On each side of a mobile robot, a drive wheel and a caster share one rocking lever. This part is the lever. Datum: the floor under the wheel's axle, x toward the caster.

- Gearbox: axis at x 0, height 80 mm; pilot 64 mm across and 13 mm long; eight M4 screws on a 79 mm circle. The tyre starts 18 mm outboard of the gearbox's mounting face.
- Pivot sleeve, 40 mm outside, welded in at x 170, height 60.
- Caster shelf, welded on: top at height 136, from x 288 to 392. Under it the caster sweeps a radius of 90 mm about x 340 up to height 80, narrowing to 50 mm at height 128. The shelf is 8 mm thick, and its tail, which takes a spring, is welded along the lever's inboard face from x 288 back to x 195.
- Rubber stops, 20 mm across, tops at height 50, at x 112 and 228. Tilt wanted: 3 to 4° each way.
- Floor plate's top at height 30, open within 43 mm of the axle; body above at 218.
- Wheel loads: 600 N upward, 300 N sideways.
- 200 a year.

Floor shocks act up and down, so the lever is a plate standing on edge: 10 mm S235, laser-cut. Between wheel and pivot it is 66 mm deep.

The side force bends it the weak way. At the sleeve's hole about 60 mm of height is left, or 60 x 10²/6 = 1,000 mm³, and 300 N x 170 mm gives 51 MPa even without the sleeve's help. The plate leaves 8 mm to the tyre.

The lower edge lies at height 54, 4 mm over the stops. Contact comes at their far edge, 68 mm from the pivot, so the tilt is 4/68 rad, or 3.4°.

A 96 mm boss leaves 16 mm round the gearbox's bore, with eight M4 threads through the full plate. Toward the caster the plate climbs to 184 mm and stands on the shelf, and its sloping underside keeps clear of the caster's sweep. The gearbox seat is bored and its holes tapped after welding, located by two 9 mm jig holes, so weld distortion does not shift the wheel.

The part in CadQuery (millimetres):

```python
"""Rocker arm. Carries the wheel drive at one end and a caster's shelf at the other. It lies in line with the caster, so that a sill bends it the strong way.

Drawn lying flat: y is the height over the floor, and x runs against the brief's, so that the caster is at x -340.
"""

import cadquery as cq

CLEAR = {2.5: 2.9, 3: 3.4, 4: 4.5, 5: 5.5, 6: 6.6, 8: 9, 10: 11}
WHEEL_D = 160
AXLE_Z = WHEEL_D / 2
DECK_CASTER_X = -340
CASTER_H = 128
CASTER_HOLES = (80, 60)
SEAT_EDGE = 12
PIVOT_X = -170
PIVOT_Z = 60
ROCKER_T = 10
ROCKER_LOW = 54
ROCKER_BOSS_R = 48
PIVOT_BOSS_R = 28
ROCKER_NECK = 48
SHELF_T = 8
SHELF_TOP = CASTER_H + SHELF_T
SLEEVE_D = 40
BUFFER_ARM = 58
SPRING_X = PIVOT_X - BUFFER_ARM
GEARBOX_PILOT = 64
GEARBOX_PCD = 79
GEARBOX_SCREW = 4

CASTER_PAD = [size / 2 + SEAT_EDGE for size in CASTER_HOLES]  # from the caster's axis
ROCKER_JIG_HOLES = [(PIVOT_X / 2, AXLE_Z + 5), (SPRING_X, CASTER_H - 15)]

heel, tip, knee, crown = DECK_CASTER_X + CASTER_PAD[0], DECK_CASTER_X - CASTER_HOLES[0] / 2, SPRING_X - 15, SHELF_TOP + ROCKER_NECK
side = [
    (0, ROCKER_LOW), (0, AXLE_Z + 40), (PIVOT_X + 20, AXLE_Z + 40), (knee - 15, crown), (heel - 15, crown), (tip, SHELF_TOP + 8), (tip, SHELF_TOP),
    (heel, SHELF_TOP), (heel, CASTER_H), (knee, AXLE_Z), (knee, ROCKER_LOW),
]

piece = (
    cq.Workplane("XY")
    .polyline(side).close()
    .extrude(ROCKER_T)
    .edges("|Z")
    .edges(cq.selectors.BoxSelector((knee - 20, AXLE_Z - 1, -1), (PIVOT_X + 30, crown + 1, ROCKER_T + 1)))
    .fillet(30)
)

# Bosses round the axle and the pivot
piece = (
    piece
    .union(cq.Workplane("XY").moveTo(0, AXLE_Z).circle(ROCKER_BOSS_R).extrude(ROCKER_T))
    .union(cq.Workplane("XY").moveTo(PIVOT_X, PIVOT_Z).circle(PIVOT_BOSS_R).extrude(ROCKER_T))
)

# Gearbox pilot, pivot sleeve, jig holes and the gearbox's tapped holes
holes = (
    cq.Workplane("XY")
    .moveTo(0, AXLE_Z).circle(GEARBOX_PILOT / 2)
    .moveTo(PIVOT_X, PIVOT_Z).circle(SLEEVE_D / 2 + 0.1)
    .pushPoints(ROCKER_JIG_HOLES).circle(CLEAR[8] / 2)
    .extrude(ROCKER_T)
)
screws = (
    cq.Workplane("XY", origin=(0, AXLE_Z, 0))
    .polarArray(GEARBOX_PCD / 2, 22.5, 360, 8)
    .circle(GEARBOX_SCREW / 2)
    .extrude(ROCKER_T)
)

result = piece.cut(holes).cut(screws)
```
